This plate carries a 3 kg gas line on a wall frame drilled for M6 screws on 272 x 102 mm; the datum is the centre of that pattern on the wall, with x along the line. The regulator's foot, 47 mm round with flats 36 mm apart, stands 22.5 mm off the wall at x = 0 and is held from behind by two M5 screws at y = ±11.1, whose heads and washers need 7.2 mm, while a valve bracket on the same level, centred at x = -93 and reaching y = ±40, is held from the front by M5 screws at x = -99, y = ±31.5, where no nut can be reached later. Hand controls put up to 3 N m into the line, the place is indoors, the room on the wall is 340 x 140 mm, and 1,500 are needed a year.

The regulator must stand 22.5 mm off the wall with screw heads behind it, so a hat section suits: one sheet gives the raised deck, the room behind it and two feet for the wall. I laser-cut and bend it from 1.5 mm 304, which needs no paint, then polish it. At 300 x 120 mm it weighs about 0.56 kg.

The deck is 83 mm wide, enough for the bracket's feet. Four wall slots of 14.5 x 6.5 mm give 8.5 mm of play along the line, and they start 4.75 mm clear of the bends so that bending doesn't distort them. The regulator's screws pass through 5.5 mm wide slots. The bracket's screws need captive threads, so two 6.4 mm holes take M5 clinch nuts from behind. All bends have a 1.5 mm inside radius, one sheet thickness, and the foot corners are rounded to 2 mm.

The part in FreeCAD (millimetres):

```python
"""Base plate."""

import FreeCAD as App
import Part
from FreeCAD import Vector

SHEET, BEND_R, CORNER_R = 1.5, 1.5, 2
PLATE_L, PLATE_W, DECK_W, DECK_Z = 300, 120, 83, 22.5
WALL_SLOT, WALL_SLOT_PITCH = (14.5, 6.5), (272, 102)  # for M6 wall screws
VALVE_X = -93
SCREW_CLEAR = 5.5
FOOT_SCREW_X = VALVE_X - 6
FOOT_SCREW_Y = 31.5
CLINCH_HOLE = 6.4
MOUNT_SLOT_L = 13
MOUNT_SLOT_Y = 14.5


def hat(length, span, width, height):
    """A hat section along X, its feet on z = 0."""
    end, outer, inner = span / 2, width / 2, width / 2 - SHEET
    half = [(end, 0), (inner, 0), (inner, height - SHEET)]
    upper = [(outer, height), (outer, SHEET), (end, SHEET)]
    section = half + [(-y, z) for y, z in reversed(half)]
    section += [(-y, z) for y, z in reversed(upper)] + upper
    points = [Vector(-length / 2, y, z) for y, z in section]
    face = Part.Face(Part.makePolygon(points + points[:1]))
    strip = face.extrude(Vector(length, 0, 0))

    # bends, with the sheet's thickness added on their outer side
    inside, outside = [], []
    for e in strip.Edges:
        c = e.CenterOfMass
        if abs(c.x) < 0.01 and abs(c.y) < outer + 0.01:
            if c.z < 0.01 or c.z > height - 0.01:
                outside.append(e)
            else:
                inside.append(e)
    strip = strip.makeFillet(BEND_R, inside)
    outside = [
        e for e in strip.Edges
        if abs(e.CenterOfMass.x) < 0.01
        and any(e.CenterOfMass.isEqual(o.CenterOfMass, 0.01) for o in outside)
    ]
    strip = strip.makeFillet(BEND_R + SHEET, outside)

    corners = [
        e for e in strip.Edges
        if abs(abs(e.CenterOfMass.x) - length / 2) < 0.01
        and abs(abs(e.CenterOfMass.y) - end) < 0.01
    ]
    return strip.makeFillet(CORNER_R, corners)


def slot(length, width):
    """A slot cutter along X, centred on the origin, as high as the deck."""
    r = width / 2
    x = length / 2 - r
    outline = Part.Wire([
        Part.LineSegment(Vector(-x, -r, 0), Vector(x, -r, 0)).toShape(),
        Part.Arc(Vector(x, -r, 0), Vector(x + r, 0, 0), Vector(x, r, 0)).toShape(),
        Part.LineSegment(Vector(x, r, 0), Vector(-x, r, 0)).toShape(),
        Part.Arc(Vector(-x, r, 0), Vector(-x - r, 0, 0), Vector(-x, -r, 0)).toShape(),
    ])
    return Part.Face(outline).extrude(Vector(0, 0, DECK_Z))


plate = hat(PLATE_L, PLATE_W, DECK_W, DECK_Z)

wall_slot = slot(*WALL_SLOT)
mount_slot = slot(MOUNT_SLOT_L, SCREW_CLEAR).rotated(Vector(0, 0, 0), Vector(0, 0, 1), 90)
cuts = []
for side in (-1, 1):
    for end in (-1, 1):
        cuts.append(wall_slot.translated(Vector(end * WALL_SLOT_PITCH[0] / 2, side * WALL_SLOT_PITCH[1] / 2, 0)))
    cuts.append(mount_slot.translated(Vector(0, side * MOUNT_SLOT_Y, 0)))
    cuts.append(Part.makeCylinder(CLINCH_HOLE / 2, DECK_Z, Vector(FOOT_SCREW_X, side * FOOT_SCREW_Y, 0)))

result = plate.cut(cuts)
Part.show(result)
```
